- Column of a gun lift: it holds a guide rail on its rear face, on which the carriage runs.
- Height between the foot plate below and the head plate above: 2,718 mm. Drive plates and a shelf are welded to its rear, up to 218 mm above the foot.
- Guide rail: 94 mm wide, centred. Its M5 screws sit in two rows 48 mm apart, 21 in each, from 263 mm above the foot at 120 mm pitch. The rail needs no machined seat.
- A yoke on the carriage moves round the mast: 184 mm clear across, 70 mm clear ahead of the rail's seat.
- Brushes wipe both sides, which must be smooth and lie 160 mm apart.
- Load: 40 kg hanging 550 mm ahead of the mast's centre, up to 2.47 m above the foot. It may lean by 5 mm at most.
- Powder dust, compressed air. 200 a year.

Stiffness decides this column. The payload's moment is 392 N x 0.55 m = 216 Nm, the same at every height. A tube 160 x 60 with a 5 mm wall has 1.26 million mm⁴ in the fore-and-aft direction and leans about 2.5 mm at the load's highest position. At 40 mm deep it would lean 6 mm, over the limit. The stress is only 5 MPa, so S235 is ample.

The 160 mm width sets the sides where the brushes want them. With 10 mm corners it also leaves a flat 140 mm wide for the 94 mm rail. At 60 mm deep the tube leaves 10 mm in front for the yoke.

A stock tube is sawn to length and then drilled and tapped in a jig. Forty-two M5 threads go straight through the rear wall, where 5 mm gives six turns. No inserts are needed, and no nuts inside a closed tube.

The model, in FreeCAD:

```python
"""Mast. Rectangular tube about its own axis, tapped for the guide rail."""

import FreeCAD as App
import Part
from FreeCAD import Vector

PLINTH_HEIGHT = 92
PLINTH_Z = 50
PLINTH_TOP = PLINTH_Z + PLINTH_HEIGHT
MAST_DEPTH = 60
MAST_WIDTH = 160
MAST_WALL = 5
MAST_CORNER = 10
MAST_TOP = 2870
BASE_T = 10
BASE_TOP = PLINTH_TOP + BASE_T
GUIDE_Z, GUIDE_LENGTH, GUIDE_PITCH, GUIDE_END, GUIDE_SCREW_Y = 385, 2460, 120, 30, 24
SIDES = (-1, 1)
X = Vector(1, 0, 0)


def bar(depth, width, length, corner):
    """An upright bar about the z axis, with round corners."""
    box = Part.makeBox(depth, width, length, Vector(-depth / 2, -width / 2, 0))
    uprights = [e for e in box.Edges if e.BoundBox.ZLength > length / 2]
    return box.makeFillet(corner, uprights)


GUIDE_HOLES = [GUIDE_END + i * GUIDE_PITCH for i in range((GUIDE_LENGTH - 2 * GUIDE_END) // GUIDE_PITCH + 1)]
RAIL_SCREWS = [(side * GUIDE_SCREW_Y, z) for side in SIDES for z in GUIDE_HOLES]

length, back = MAST_TOP - BASE_TOP, MAST_DEPTH / 2
mast = bar(MAST_DEPTH, MAST_WIDTH, length, MAST_CORNER)
mast = mast.cut(bar(MAST_DEPTH - 2 * MAST_WALL, MAST_WIDTH - 2 * MAST_WALL, length, MAST_CORNER - MAST_WALL))
holes = [Part.makeCylinder(5 / 2, MAST_WALL, Vector(back, y, GUIDE_Z + z - BASE_TOP), -X) for y, z in RAIL_SCREWS]
mast = mast.cut(holes)

result = mast
Part.show(result)
```
